A demolition robot's lowest arm section is a box with two side members. Design the side member; both are alike.

Datum: the foot pivot's centre, x toward the arm's head.
- Foot: takes a round boss of 60 mm outside diameter at (0, 0); up to 71 kN.
- Lift cylinder's pin: 35 mm at (252, 112); up to 45 kN.
- Shoulder pin: 35 mm at (600, 0); up to 40 kN.
- The arm swings from 20° to 128° above level. The deck lies 50 mm below the foot pivot.
- The members' inner faces are 220 mm apart, and the arm swings between walls 280 mm apart. Two cross plates join the members.
- Breaker shock, dust and spray.
- 120 are needed each year.

All three loads act in the member's own plane, so a flat plate suits it. I choose 15 mm S355, which leaves 15 mm to the wall on each side.

The foot is the tight spot. With the deck 50 mm below the pivot, I round the plate at 45 mm, so it passes with 5 mm to spare at every angle. The boss's hole is 60.4 mm, which leaves a ring of nearly 15 mm; 71 kN on 60 × 15 mm is 79 MPa.

The plate is rounded at 45 mm about the cylinder's pin too, which leaves 27.5 mm of steel round that hole. At the shoulder there is at least 38 mm. Bearing pressures there are 86 and 76 MPa. Straight tangents join the rounded corners, so the plate is deepest at the cylinder's pin and tapers toward the shoulder.

The outline is laser-cut. The pin holes are reamed in line after the box is welded, since both sides must share each pin.

CAD program (CadQuery, mm):

```python
"""First side."""

import math
import cadquery as cq


def sin(angle):
    return math.sin(math.radians(angle))


def cos(angle):
    return math.cos(math.radians(angle))


def polar(start, length, angle):
    return start[0] + length * cos(angle), start[1] + length * sin(angle)


def heading(a, b):
    return math.degrees(math.atan2(b[1] - a[1], b[0] - a[0]))


SLIP = 0.4  # a cut hole over the boss, tube or spigot in it
PIN_D = 35
BOSS_D = 60
FIRST_L = 600
PLATE_T = 15  # most plates that carry a pin
LIFT_PIN = (252, 112)
FIRST_OUTLINE = [(0, 0, 45), (630, -62, 28), (615, 25, 40), (*LIFT_PIN, 45)]


def outline(workplane, circles):
    """The closed wire of a belt round the circles."""
    runs = []
    for a, b in zip(circles, circles[1:] + circles[:1]):
        side = heading(a, b) - math.degrees(math.acos((a[2] - b[2]) / math.dist(a[:2], b[:2])))
        runs.append((polar(a, a[2], side), polar(b, b[2], side)))
    belt = workplane.moveTo(*runs[0][0])
    for k, (_, end) in enumerate(runs):
        following = runs[(k + 1) % len(runs)][0]
        belt = belt.lineTo(*end).tangentArcPoint(following, relative=False)
    return belt.close()


def plate(circles, thickness, *holes):
    """A flat plate about z = 0; each further argument is (diameter, places)."""
    flat = outline(cq.Workplane("XY", origin=(0, 0, -thickness / 2)), circles)
    for diameter, places in holes:
        flat = flat.pushPoints(places).circle(diameter / 2)
    return flat.extrude(thickness)


BOSS_HOLE = BOSS_D + SLIP

result = plate(FIRST_OUTLINE, PLATE_T, (BOSS_HOLE, [(0, 0)]), (PIN_D, [LIFT_PIN, (FIRST_L, 0)]))
```
